On top of the robot's mast a satellite antenna stands on a round metal plate. Design what carries that plate.

Zero is the top of four mast posts, 8 mm thick, with M4 threads on a 104 mm circle, the first at 45°. A laser scanner turns 8 mm below, so nothing may hang lower than zero, apart from a 35 g radio, 30 × 44 mm, that is to be stuck underneath 74 mm behind the centre.

The antenna's plate is 252 mm across and 1.5 mm thick. Its underside lies at 42, and it has four 4.5 mm holes on a 168 mm circle, the first at 45°. Under its centre hangs a bolt head, 9 mm high. The antenna's cable comes down 53 mm behind the centre.

Plate and antenna weigh 0.46 kg, and running shakes them with 3 g. It's outdoors, high up, and should be light. 50 a year.

The load is small: 0.46 × 9.81 × 3 = 14 N on four points. A plastic part does, and 50 a year suit vacuum casting in a silicone mould. Rigid polyurethane fills thin walls, and the soft mould lets upright rims and columns go without draft.

The part is a shallow dish, 230 mm across, with a 2 mm floor and a 1.6 mm rim. Four columns, 10 mm thick and 42 high, carry the plate. Long M4 screws go right through them, so the columns are only pressed and no thread sits in plastic.

The screws come from below, and their nuts sit on top of the plate. With nuts under the floor, M4 × 50 screws would end 50 - 42 - 1.5 = 6.5 mm below zero, where only the radio may hang. The heads of M4 × 45 cap screws are 4 mm high, and lie in counterbores 8 mm wide and 4.5 mm deep. The screws end 4.5 + 45 - 42 - 1.5 = 6 mm above the plate, enough for lock nuts 5 mm high. Up to the height of the ribs the columns' feet are 11.5 mm thick, which leaves a wall of 1.75 mm round the heads; 10 mm would leave only 1 mm.

At the mast posts the floor thickens to 4 mm. Ribs 12 mm high run from there to the columns and keep them upright.

The floor is flat underneath out to 180 mm, where the radio sticks. A 12 mm hole passes the cable, and a 70 mm hole in the middle saves weight.

CAD program (CadQuery, mm):

```python
"""Antenna dish."""

import cadquery as cq

CLEAR = {2.5: 2.9, 3: 3.4, 4: 4.5, 5: 5.5, 6: 6.6}
# circles of four: radius, first angle, span, count
MAST_POSTS = (104 / 2, 45, 360, 4)
DISH_Z = (868, 910)
PLANE_SCREWS = (168 / 2, 45, 360, 4)  # beside the antenna, where a spanner reaches their nuts
COAX_AT = (53, 0)

high = DISH_Z[1] - DISH_Z[0]

dish = (
    cq.Workplane("XZ")
    .polyline([
        (70 / 2, 0), (180 / 2, 0), (230 / 2, 12), (230 / 2, 28),
        (226.8 / 2, 28), (226.8 / 2, 13), (180 / 2, 2), (70 / 2, 2),
    ])
    .close()
    .revolve(360, (0, 0), (0, 1))
)
# the bends between cone and rim, outside and inside
dish = dish.edges(cq.selectors.BoxSelector((-1, -1, 11.9), (1, 1, 12.1))).fillet(4)
dish = dish.edges(cq.selectors.BoxSelector((-1, -1, 12.9), (1, 1, 13.1))).fillet(2)

mast_posts = cq.Workplane("XY").polarArray(*MAST_POSTS).circle(14 / 2).extrude(4)
screw_posts = cq.Workplane("XY").polarArray(*PLANE_SCREWS).circle(10 / 2).extrude(high)
feet = cq.Workplane("XY").polarArray(*PLANE_SCREWS).circle(11.5 / 2).extrude(12)  # feet, round the screws' heads
ribs = (
    cq.Workplane("XY")
    .polarArray((58.5 + 82) / 2, 45, 360, 4)
    .slot2D(82 - 58.5 + 4, 4)
    .extrude(12)
)  # ribs

mast_holes = cq.Workplane("XY").polarArray(*MAST_POSTS).circle(CLEAR[4] / 2).extrude(high)
screw_holes = cq.Workplane("XY").polarArray(*PLANE_SCREWS).circle(CLEAR[4] / 2).extrude(high)
counterbores = cq.Workplane("XY").polarArray(*PLANE_SCREWS).circle(8 / 2).extrude(4.5)  # counterbores: nothing hangs below the floor
coax_hole = cq.Workplane("XY").pushPoints([COAX_AT]).circle(12 / 2).extrude(high)

result = (
    dish
    .union(mast_posts)
    .union(screw_posts)
    .union(feet)
    .union(ribs)
    .cut(mast_holes)
    .cut(screw_holes)
    .cut(counterbores)
    .cut(coax_hole)
)
```
